Coffee and wiping water must stay out of a robot joint where its plastic lid meets the metal housing. The seam is a flat face that slopes by 19° along x.

Sizes are as seen along the joint's axis, which is the datum:

- Housing face: a half circle of radius 36.5 on the -x side, which runs on to x = 6, then straight sides at y = ±36 to a flat end at x = 44. Round the half circle the land runs inward to radius 33.
- Lid: the same outline, but with its straight sides at y = ±36.2 to ±36.3, and a rim 2 mm wide.
- Two stops on the lid, about Ø5.2, stand on the housing at x = 38, y = ±30. They hold the seam at 1 mm, and two of the lid's screws run through them. The third screw, at x = -29.5, y = 0, clamps a boss of the lid onto the circuit board inside, which holds the gap at the round end.
- The lid comes off for service and goes back on the same seal.
- Nothing may show outside the seam.
- Number needed: 900 a year.

With the gap fixed at 1 mm by the stops and the boss, the seal only has to be soft and a little thicker. Closed-cell foam sheet of 1.5 mm is squeezed by a third, which a plastic lid can do without bowing much. A laser cuts the outline, so no die is needed.

The piece lies in the sloping face, so everything along x is stretched by 1 / cos 19° = 1.058. The half circle becomes half an ellipse.

The strip is 3 mm wide as seen along the axis. Round the half circle and at the flat end its outer edge stays 0.4 mm inside the housing's outline and does not show. Its inner edge, at 33.1 mm, still lies on the land. The lid's 2 mm rim covers at least 1.6 mm of it.

Along the straight sides the housing reaches only to y = ±36. An outer edge that ran on at the half circle's ±36.1 would stand 0.1 mm out of it and show. The outer rectangle is therefore 71.2 mm wide, which puts these edges at ±35.6, also 0.4 mm inside. The strip is 2.5 mm wide there, and the rim covers 1.3 mm of it.

At the two corners the strip widens into pads of 10.5 mm square with Ø6.4 holes, which clear the stops and seal round them.

CAD program (OpenSCAD, mm):

```openscad
// Small gasket.

$fn = 180;
eps = 0.01;

GASKET_FREE = 1.5;

// Axes 4 to 6. Above the port's axis the housing is D-shaped.
r = 36.5;
port_r = 36;
flat_end = 44;
seam_angle = 19;
corner_screws = [[38, 30], [38, -30]];
corner_pad = 10.5;

stretch = 1 / cos(seam_angle);

module outline(inset) {
    scale([stretch, 1]) circle(r - inset);
    // the housing's straight sides lie at port_r, and the outer edge stays 0.4 inside them
    half_width = min(r - inset, port_r - 0.4);
    translate([0, -half_width]) square([(flat_end - inset) * stretch, 2 * half_width]);
}

module at_corner_screws() {
    for (p = corner_screws) translate([p[0] * stretch, p[1]]) children();
}

difference() {
    linear_extrude(GASKET_FREE) {
        difference() {
            outline(0.4);
            outline(3.4);
        }
        at_corner_screws() offset(r = 2) square(corner_pad - 4, center = true);
    }
    at_corner_screws() translate([0, 0, -eps]) cylinder(r = 3.2, h = GASKET_FREE + 2 * eps);
}
```
